- The tilting link of a robot's wrist. It hangs on the tilt reducer's output, and holds the last reducer and a pair of greased mitre gears, 27 mm across, that meet at the wrist centre. All distances are from that centre.
- It swings ±135° in a fork whose inner faces are 41 mm to each side and whose throat is 86 mm behind.
- Far side: the tilt reducer's 50 mm output face at 24 mm, with eight M4 threads on a 30 mm circle, and a 19 mm ball bearing in its bore, 0.1 mm under the face. Its fixed 70 mm case reaches in to 28 mm.
- Near side: a bearing housing with a 38 mm body and six M3 screws on a 46 mm circle.
- Tool side: a 62 mm reducer with its back at 45 mm, and behind it a bearing housing with a 6 mm flange and a 30 mm body. Six M3 on a 54 mm circle hold both.
- Peak tilting torque 51 N m. Its weight loads every joint behind it.
- 400 a year, in oily, gritty air.

Weight out here is paid for at every joint, so the body is A356. It is sand cast round one core, then milled from both ends of the tilt axis and from the nose.

It is a barrel of 96 mm diameter and 77 mm width, which leaves 2.5 mm to the fork on each side. A 72 mm recess in the far end swallows the fixed reducer case with 1 mm all round and still leaves an 11 mm wall, except toward the nose: there only 3 mm is left between the recess and the floor of the tool reducer's bore. Both are milled, so this web need not be cast thin. The output bolts to a 5 mm web. Its M4 heads reach 37 mm across, so they go in through the 38 mm bore on the near side, before the bearing housing closes it. At 51 N m each screw sees 51 / 0.015 / 8 = 425 N.

The nose is 76 mm across and 68 mm long, with a 7 mm wall round the tool reducer. At full tilt its corner stays 11 mm from the throat. Two grease ports open opposite each other into the gear room, and lead-in cones protect the housings' O-rings.

CAD program (CadQuery, mm):

```python
"""Wrist body."""

import math
import cadquery as cq

STOCK = 2.5
LEAD_IN = 0.5  # chamfer of bores and spigots
RING_LEAD = 2.5  # the cone at a bearing housing's bore, 20 degrees from the axis
RING_LEAD_W = RING_LEAD * math.tan(math.radians(20))
M3_PITCH, M3_DRILL, M4_CLEAR = 0.5, 2.5, 4.5
PLUG_D, PLUG_PITCH, PLUG_L = 10, 1, 8  # grease plugs, DIN 906: one on each side of every greased gear, so that new grease flushes it
GREASE_WAY = PLUG_D - PLUG_PITCH
MARK_W, MARK_L, MARK_RUN = 6, 8, 13  # zero marks: a groove on each side of a joint; a 6 mm gauge drops into both at zero only
J5_MARK_R = 48.5
J6_MARK_R = 29.5
CORD, CORD_GROOVE, CORD_DEPTH = 2, 2.8, 1.55  # O-rings and their grooves
J5_BODY = 70
J5_OUTPUT = 50
J5_OUTPUT_PCD = 30
J6_BODY = 62
J6_CASE_PCD = 54
WRIST_O_RING = 40
OUTPUT_SEAT = 2.5
BARREL_R, BARREL_Y, NOSE_R, NOSE_L = 48, 38.5, 38, 68
J5_Y, WRIST_WALL_Y, J6_SEAT = 24, 19, 39  # the J5 output's face, the wall that it holds, the floor of the nose's bore
CROSS_BODY, CROSS_PCD, J6_HOUSING_BODY = 38, 46, 30  # the two bearing housings
SHAFT_BEARING = (10, 19, 5)
SHOULDER_BORE, RING_RELIEF = SHAFT_BEARING[1] - 2.5, 1  # a shoulder bears on the outer ring only


def tap(plane, pcd, depth):
    """Six M3 tapped holes; they are drilled three pitches deeper and end in the drill's point."""
    r, core, deep = 3 / 2, M3_DRILL / 2, depth + 3 * M3_PITCH
    tool = (
        cq.Workplane("XZ")
        .polyline([(0, 0), (r, 0), (r, -depth), (core, -depth), (core, -deep), (0, -deep - 0.6 * core)])
        .close()
        .revolve(360, (0, 0, 0), (0, 1, 0))
        .val()
    )
    return cq.Workplane(plane).polarArray(pcd / 2, 0, 360, 6).eachpoint(lambda loc: tool.moved(loc), True)


# The casting: a barrel with draft to both sides, and the nose
side = BARREL_Y + STOCK
barrel = (
    cq.Workplane("YZ")
    .polyline([(-side, 0), (-side, -BARREL_R + 0.8), (0, -BARREL_R - 0.2), (side, -BARREL_R + 0.8), (side, 0)])
    .close()
    .revolve(360, (0, 0, 0), (1, 0, 0))
)
nose = cq.Workplane("XY").workplane(offset=-NOSE_L).circle(NOSE_R).extrude(NOSE_L)
wrist = barrel.union(nose).edges("not(%LINE or %CIRCLE)").fillet(5)

# The barrel's sides are faced off
wrist = wrist.intersect(cq.Workplane("XY").box(200, 2 * BARREL_Y, 200))

# The J5 side: the body's recess, the output's seat, the O-ring's groove and the bearing's relief
seat_y = J5_Y + OUTPUT_SEAT
groove_inner, groove_outer = [WRIST_O_RING / 2 + (CORD + way * CORD_GROOVE) / 2 for way in (-1, 1)]
j5_room = (
    cq.Workplane("XY")
    .polyline([
        (0, BARREL_Y),
        (J5_BODY / 2 + 1, BARREL_Y),
        (J5_BODY / 2 + 1, seat_y),
        (J5_OUTPUT / 2 + LEAD_IN, seat_y),
        (J5_OUTPUT / 2, seat_y - LEAD_IN),
        (J5_OUTPUT / 2, J5_Y),
        (groove_outer, J5_Y),
        (groove_outer, J5_Y - CORD_DEPTH),
        (groove_inner, J5_Y - CORD_DEPTH),
        (groove_inner, J5_Y),
        (SHOULDER_BORE / 2, J5_Y),
        (SHOULDER_BORE / 2, J5_Y - RING_RELIEF),
        (0, J5_Y - RING_RELIEF),
    ])
    .close()
    .revolve(360, (0, 0, 0), (0, 1, 0))
)

# The cross bore
cross_room = (
    cq.Workplane("XY")
    .polyline([
        (0, -BARREL_Y),
        (CROSS_BODY / 2 + RING_LEAD_W, -BARREL_Y),
        (CROSS_BODY / 2, -BARREL_Y + RING_LEAD),
        (CROSS_BODY / 2, WRIST_WALL_Y),
        (0, WRIST_WALL_Y),
    ])
    .close()
    .revolve(360, (0, 0, 0), (0, 1, 0))
)

# The nose's bore and the J6 housing's
nose_room = (
    cq.Workplane("XZ")
    .polyline([
        (0, -NOSE_L),
        (J6_BODY / 2 + LEAD_IN, -NOSE_L),
        (J6_BODY / 2, -NOSE_L + LEAD_IN),
        (J6_BODY / 2, -J6_SEAT),
        (J6_HOUSING_BODY / 2 + RING_LEAD_W, -J6_SEAT),
        (J6_HOUSING_BODY / 2, -J6_SEAT + RING_LEAD),
        (J6_HOUSING_BODY / 2, -10),
        (0, -10),
    ])
    .close()
    .revolve(360, (0, 0, 0), (0, 1, 0))
)
wrist = wrist.cut(j5_room).cut(cross_room).cut(nose_room)

# The J5 output's bolts
wrist = (
    wrist.copyWorkplane(cq.Workplane("XZ", origin=(0, WRIST_WALL_Y, 0)))
    .polarArray(J5_OUTPUT_PCD / 2, 22.5, 360, 8)
    .circle(M4_CLEAR / 2)
    .cutBlind(-(J5_Y - WRIST_WALL_Y))
)

# Tapped holes of the two bearing housings' faces
wrist = wrist.cut(tap(cq.Plane((0, -BARREL_Y, 0), (1, 0, 0), (0, -1, 0)), CROSS_PCD, 8))
wrist = wrist.cut(tap(cq.Plane((0, 0, -J6_SEAT), (1, 0, 0), (0, 0, -1)), J6_CASE_PCD, 9))

# Grease ports: a fine thread, drilled on into the gear room
wrist = wrist.cut(cq.Workplane("YZ").circle(GREASE_WAY / 2).extrude(BARREL_R, both=True))
for i in (-1, 1):
    thread = (
        cq.Workplane("YZ", origin=(i * (BARREL_R - PLUG_L - 3), 0, 0))
        .circle(PLUG_D / 2)
        .extrude(i * (PLUG_L + 5))
    )
    wrist = wrist.cut(thread)

# Zero marks
wrist = (
    wrist.copyWorkplane(cq.Workplane("XZ", origin=(-J5_MARK_R - MARK_RUN / 2, -BARREL_Y, 0)))
    .slot2D(MARK_RUN + MARK_W, MARK_W)
    .cutBlind(-MARK_L)
    .copyWorkplane(cq.Workplane("XY", origin=(-J6_MARK_R - MARK_RUN / 2, 0, -NOSE_L)))
    .slot2D(MARK_RUN + MARK_W, MARK_W)
    .cutBlind(4)
)

result = wrist
```
